Below a welding laser's focusing lens, a protective window slides in and out in a drawer. The block round the drawer also carries the nozzle and lets in the shielding gas. Zero is the lens block's lower face, on the beam's axis; z runs toward the work.

- Lens block: 60 × 64 mm face with 11.5 mm cut away at each corner, 26 mm beam bore, M4 threads at (0, ±26), 3 mm pins at (10, 26) and (−10, −26). This face closes the drawer's upper side; its edge toward +x and the rim of its bore have 30° ramps, 0.8 mm deep, for the upper O-ring.
- Drawer: 44 mm wide, 12 mm thick, pulled out toward +x. It has an O-ring of 36 mm bore and 1.5 mm cord in each face, and a front plate held by two M3 screws at y = ±28, z = 6.
- Nozzle tube: M30 × 1.5, 10 mm long, on a 44 mm shoulder. Tube and nozzle add 139 mm; the tip must stop at least 10 mm short of the focus, at z = 187.
- Gas: M5 fitting, entering below the window.
- Spatter, scattered laser light. 300 a year.

The focus leaves at most 187 − 10 − 139 = 38 mm of height. I take 34, which puts the nozzle's tip 14 mm short of it. The block is 60 × 70 mm, milled from 6061, tumbled and anodised.

The drawer's way is a pocket in the upper side, 44.2 mm wide and 12.1 mm deep, open toward +x. The lens block forms its other wall, so no deep slot has to be cut. The 0.1 mm of play lets the drawer slide while both O-rings stay squeezed.

Those rings would be cut by sharp edges. The mouth of the way and the rim of the beam bore therefore have 30° ramps.

Two M4 screws at y = ±26 pass beside the pocket, with their heads sunk 10 mm. The pins keep the nozzle in line with the beam.

Gas enters through a 3 mm hole at z = 18, between the drawer and the end of the nozzle tube, so it sweeps past the window and out with the beam.

CAD program (build123d, mm):

```python
"""Window block."""

import math
from collections import namedtuple
from functools import cache
from build123d import *

LEAD = -0.5
PITCH = {3: 0.5, 4: 0.7, 5: 0.8, 6: 1, 8: 1.25, 10: 1.5, 12: 1.75, 16: 2}
CLEARANCE = {3: 3.4, 4: 4.5, 5: 5.5, 6: 6.6, 8: 9, 10: 11, 12: 13.5, 16: 18.5}
COUNTERBORE = {4: 8, 5: 10, 6: 11, 8: 15, 10: 18, 12: 20, 16: 34}
DOWEL, SMALL_DOWEL = 6, 3
DOWEL_LENGTH = {DOWEL: 14, SMALL_DOWEL: 8}
BEAM_X, BEAM_Z, FIBRE_X, MIRROR_Y, BODY_HALF = 52, 8, 122, 88, 40
BEAM_BORE = 26
OPTIC_BLOCK = (60, 78)
OPTIC_CIRCLE = 52
TOP_DOWELS = [(10, 26), (-10, -26)]
WINDOW_BLOCK = 34
DRAWER = (44, 12, 8)
DRAWER_SEAL = 36
RAMP_DEPTH = 0.8
RAMP_ANGLE = 30


def on_x(x, way=1, y=0, z=0):
    """The plane across X that looks along way; its own x is Y."""
    return Plane((x, y, z), (0, 1, 0), (way, 0, 0))


def on_y(y, way=-1, x=0, z=0):
    """The plane across Y that looks along way; its own x is X."""
    return Plane((x, y, z), (1, 0, 0), (0, way, 0))


def on_z(z, way=1, x=0, y=0):
    return Plane((x, y, z), (1, 0, 0), (0, 0, way))


def polar(radius, angle):
    return radius * math.cos(math.radians(angle)), radius * math.sin(math.radians(angle))


def ring(diameter, count, first=0.0):
    return [polar(diameter / 2, first + 360 * k / count) for k in range(count)]


def square(across, along=None):
    return [(a * across / 2, b * (along or across) / 2) for a, b in ((1, 1), (-1, 1), (-1, -1), (1, -1))]


def outline(points, radius=0.0):
    """A face through the points; radius rounds the corners that have no third number."""
    spots, corners, edges = [Vector(*p[:2]) for p in points], [], []
    for k, at in enumerate(spots):
        r = points[k][2] if len(points[k]) > 2 else radius
        back, on = (spots[k - 1] - at).normalized(), (spots[(k + 1) % len(spots)] - at).normalized()
        half = math.radians(back.get_angle(on)) / 2
        if r > 0:
            corners.append((at + back * (r / math.tan(half)), at + (back + on).normalized() * (r / math.sin(half) - r), at + on * (r / math.tan(half))))
        else:
            corners.append((at - back * r, at - on * r) if r else (at,))
    for corner, following in zip(corners, corners[1:] + corners[:1]):
        if len(corner) > 1:
            edges.append(Edge.make_three_point_arc(*corner) if len(corner) > 2 else Edge.make_line(*corner))
        edges.append(Edge.make_line(corner[-1], following[0]))
    face = Face(Wire(edges))
    return face if face.normal_at().Z > 0 else -face


def plate(width, height, radius, centre=(0, 0)):
    return outline([(centre[0] + u, centre[1] + v) for u, v in square(width, height)], radius)


def lozenge(first_r, second_r, length):
    """Two circles, at the origin and length along x, with their tangents."""
    lean = math.degrees(math.acos((first_r - second_r) / length))
    way = math.copysign(1, length)
    (ax, ay), (bx, by) = polar(first_r, lean), polar(second_r, lean)
    with BuildSketch(mode=Mode.PRIVATE) as sketch:
        with BuildLine():
            ThreePointArc((ax, ay), (-way * first_r, 0), (ax, -ay))
            Line((ax, -ay), (length + bx, -by))
            ThreePointArc((length + bx, -by), (length + way * second_r, 0), (length + bx, by))
            Line((length + bx, by), (ax, ay))
        make_face()
    return sketch.sketch


def turned(profile, plane=Plane.XY, mode=Mode.ADD):
    """Revolves the (radius, height) profile about the plane's normal."""
    section = Plane(plane.origin, plane.x_dir, -plane.y_dir) * outline(profile)
    return revolve(section, Axis(plane.origin, plane.z_dir), mode=mode)


def prism(face, plane, height, taper=0.0, mode=Mode.ADD):
    """Extrudes the face from the plane along its normal, or against it if height is negative."""
    way = plane.z_dir * math.copysign(1, height)
    if not taper:
        return extrude(plane * face, abs(height), way, mode=mode)
    straight = Solid.extrude((plane * face).face(), way * abs(height))
    walls = [wall for wall in straight.faces() if abs(wall.normal_at().dot(way)) < 0.5]
    return add(straight.draft(walls, Plane(plane.origin, z_dir=way), taper), mode=mode)


def slot(length, width):
    return lozenge(width / 2, width / 2, length - width).moved(Pos((width - length) / 2, 0))


Holes = namedtuple("Holes", "kind plane spots d depth pitch through", defaults=[0, False])
CENTRE = [(0, 0)]


def drilled(plane, spots, d, depth):
    return Holes("drill", plane, spots, d, depth, 0, True)


def tapped(plane, spots, size, depth, pitch=0, through=False):
    return Holes("tap", plane, spots, size, depth, pitch or PITCH[size], through)


def reamed(plane, spots, d, depth, through=False):
    return Holes("ream", plane, spots, d, depth, 0, through)


def spotfaced(plane, spots, d, height):
    """A flat seat at the plane, cleared to that height above it."""
    return Holes("spot", plane.offset(height), spots, d, height)


def recessed(plane, d, depth, spots=CENTRE):
    return Holes("recess", plane, spots, d, depth)


def drill(*tables):
    """Cuts the holes. Under a blind thread or reamed hole the drill goes on a little."""
    for holes in tables:
        r, floor = holes.d / 2, -holes.depth
        profile = [(0, 0), (r - LEAD, 0), (r, LEAD), (r, floor)] if holes.kind == "bore" else [(0, 0), (r, 0), (r, floor)]
        if holes.kind == "drill" and not holes.through:
            floor -= 0.6 * r
        elif holes.kind in ("tap", "ream") and not holes.through:
            core = r - (holes.pitch or 0.2) / 2
            profile += [(core, floor), (core, floor := floor - (3 * holes.pitch or 1))]
        with BuildPart(mode=Mode.PRIVATE) as cutter:
            turned([*profile, (0, floor)])
        add([holes.plane.location * Pos(*spot) * cutter.part for spot in holes.spots], mode=Mode.SUBTRACT)


class Screws(namedtuple("Screws", "plane spots size length grip head", defaults=["Screw"])):
    """Screws whose heads bear on the plane, and that pass through grip before their thread takes hold."""

    def clear(self):
        return drilled(self.plane, self.spots, CLEARANCE[self.size], self.grip)

    def seats(self, height):
        return spotfaced(self.plane, self.spots, COUNTERBORE[self.size], height)

    def threads(self, through=0):
        return tapped(self.plane.offset(-self.grip), self.spots, self.size, through or math.ceil(self.length - self.grip + 1.5 * PITCH[self.size]), through=bool(through))

    def seen_from(self, plane):
        """The same screws in the coordinates of a piece that stands on that plane."""
        return self._replace(plane=Plane(plane.location.inverse() * self.plane.location))


def dowel_holes(plane, spots, d):
    return reamed(plane, spots, d, DOWEL_LENGTH[d] / 2 + 1)


def spun(plane, angle):
    return Plane(plane.location * Rot(0, 0, angle))


def shifted(plane, u, v, w=0):
    return Plane(plane.location * Pos(u, v, w))


BODY_TOP, BODY_BOTTOM = BEAM_Z + BODY_HALF, BEAM_Z - BODY_HALF
OPTIC_SEATS = [on_z(BODY_TOP, 1, FIBRE_X, MIRROR_Y), on_z(BODY_TOP, 1, BEAM_X), on_z(BODY_BOTTOM, -1, BEAM_X)]  # collimator, camera, focus
FIBRE_SEAT, CAMERA_SEAT, WINDOW_SEAT = (seat.offset(OPTIC_BLOCK[1]) for seat in OPTIC_SEATS)
FIBRE_SCREWS, CAMERA_SCREWS = (Screws(seat.offset(6), ring(OPTIC_CIRCLE, 2, 90), 4, 12, 6) for seat in (FIBRE_SEAT, CAMERA_SEAT))
WINDOW_SCREWS = Screws(WINDOW_SEAT.offset(24), FIBRE_SCREWS.spots, 4, 30, 24)
DRAWER_SCREWS = Screws(on_x(OPTIC_BLOCK[0] / 2 + DRAWER[2], 1, 0, DRAWER[1] / 2), ring(56, 2), 3, 14, DRAWER[2])  # on the window block
RAMP_RUN, RAMP_R, RAMP_HALF = RAMP_DEPTH / math.tan(math.radians(RAMP_ANGLE)), 4.5, DRAWER_SEAL / 2
RAMP_X = OPTIC_BLOCK[0] / 2 + RAMP_R - RAMP_RUN


def cut_ramps(face):
    """The lead-ins for the drawer's O-rings: at the mouth of its way, and round the beam's bore."""
    extrude(spun(shifted(face, RAMP_X, 0), 90) * slot(2 * (RAMP_HALF + RAMP_R), 2 * RAMP_R), 2 * RAMP_DEPTH, -face.z_dir, taper=90 - RAMP_ANGLE, mode=Mode.SUBTRACT)
    turned([(0, 0), (BEAM_BORE / 2 + RAMP_RUN, 0), (BEAM_BORE / 2 - RAMP_RUN, -2 * RAMP_DEPTH), (0, -2 * RAMP_DEPTH)], face, Mode.SUBTRACT)


DRAWER_WAY, DRAWER_WAY_DEPTH, GAS_SEAT = (70, DRAWER[0] + 0.2, 7, (34.9 - DRAWER[0] / 2, 0)), DRAWER[1] + 0.1, on_y(-OPTIC_BLOCK[0] / 2 - 5, -1, -9, 18)
WINDOW_HOLES = [recessed(on_z(WINDOW_BLOCK), BEAM_BORE, WINDOW_BLOCK - DRAWER[1]), tapped(on_z(WINDOW_BLOCK), CENTRE, 30, 12, 1.5), WINDOW_SCREWS.seen_from(WINDOW_SEAT).seats(10),
                WINDOW_SCREWS.seen_from(WINDOW_SEAT).clear(), DRAWER_SCREWS.threads(), dowel_holes(on_z(0, -1), [(u, -v) for u, v in TOP_DOWELS], SMALL_DOWEL),
                tapped(GAS_SEAT, CENTRE, 5, 6), drilled(GAS_SEAT, CENTRE, 3, 29)]


@cache
def make_window_block():
    with BuildPart() as block:
        prism(plate(OPTIC_BLOCK[0], OPTIC_BLOCK[0] + 10, 3), Plane.XY, WINDOW_BLOCK)
        prism(plate(*DRAWER_WAY), Plane.XY, DRAWER_WAY_DEPTH, mode=Mode.SUBTRACT)
        drill(*WINDOW_HOLES)
        cut_ramps(on_z(DRAWER_WAY_DEPTH, -1))
    return block.part


result = make_window_block()
```
